Job: the side member of a bench stand's rear frame. The frame joins the stand's two side frames and stops them from leaning sideways. It ships loose, and the customer fits it with a hex key.

Interfaces, with heights from the bottom of the stand's frame:
- The outer face lies against a 30 mm square rear leg, 555 mm high, with M8 threads at 100 and 455 mm on the centreline.
- Two 30 mm square steel cross tubes, 1.5 mm thick, meet the inner face, centred at 15 and 515 mm.
- A low 30 mm square tube ends against the front face, between 0 and 30 mm.
- The cabinet's rear panel begins at 557 mm and must not rest on this part.

The screws are M8 x 20 with 16 mm washers, and their heads must be hidden. Assume that the rear frame alone takes a 100 N sideways push. The part is wiped with water. Make 2,000 a year, for both sides.

The upright is a 555 mm length of 30 x 1.5 mm square steel tube, the same section as the cross tubes welded to it. That height matches the leg and stays 2 mm below the cabinet's panel. The ends are sawn square and left open, so that rinse water runs out before powder coating.

The screws enter from the inner face through 22 mm holes, wide enough for their washers, and bear on the outer wall round 9 mm holes. Their heads sit inside the tube behind snap-in plugs. A screw through both walls would squeeze the hollow tube and leave its head outside.

With the holes 100 mm from each end, the part fits either side. They also weaken it in the direction of the sideways push, to a section modulus of about 740 mm³. Each upright takes 50 N, and the upper hole lies 190 mm from the point midway between the cross tubes, so the stress there is 50 x 190 / 740 = 12.8 MPa.

The part in CadQuery (millimetres):

```python
"""Rear upright, lying along x: x is the height from its lower end, and +y is its inner face."""

import cadquery as cq

TUBE, WALL, TUBE_R = 30, 1.5, 1.5  # square tube
HALF = TUBE / 2
CLEAR = {3: 3.4, 4: 4.5, 5: 5.5, 6: 6.6, 8: 9}  # holes by screw size
PLUG_HOLE = 22
STAND_H = 555
BOLT_END = 100
UPRIGHT_BOLTS = (BOLT_END, STAND_H - BOLT_END)
INSIDE = (0, 1, 0)
OUTSIDE = (0, -1, 0)


def bolt_holes(places):
    """The bolt goes in through the large hole and bears on the far wall."""
    return [hole for x in places for hole in ((x, INSIDE, PLUG_HOLE), (x, OUTSIDE, CLEAR[8]))]


drilled = bolt_holes(UPRIGHT_BOLTS)

bore = cq.Workplane("YZ").rect(TUBE - 2 * WALL, TUBE - 2 * WALL).extrude(STAND_H)
piece = (
    cq.Workplane("YZ")
    .rect(TUBE, TUBE)
    .extrude(STAND_H)
    .edges("|X")
    .fillet(TUBE_R)
    .cut(bore)
)

for x, face, d in drilled:
    plane = cq.Plane(origin=(x, face[1] * HALF, 0), xDir=(1, 0, 0), normal=face)
    piece = piece.cut(cq.Workplane(plane).circle(d / 2).extrude(-2 * WALL))

result = piece
```
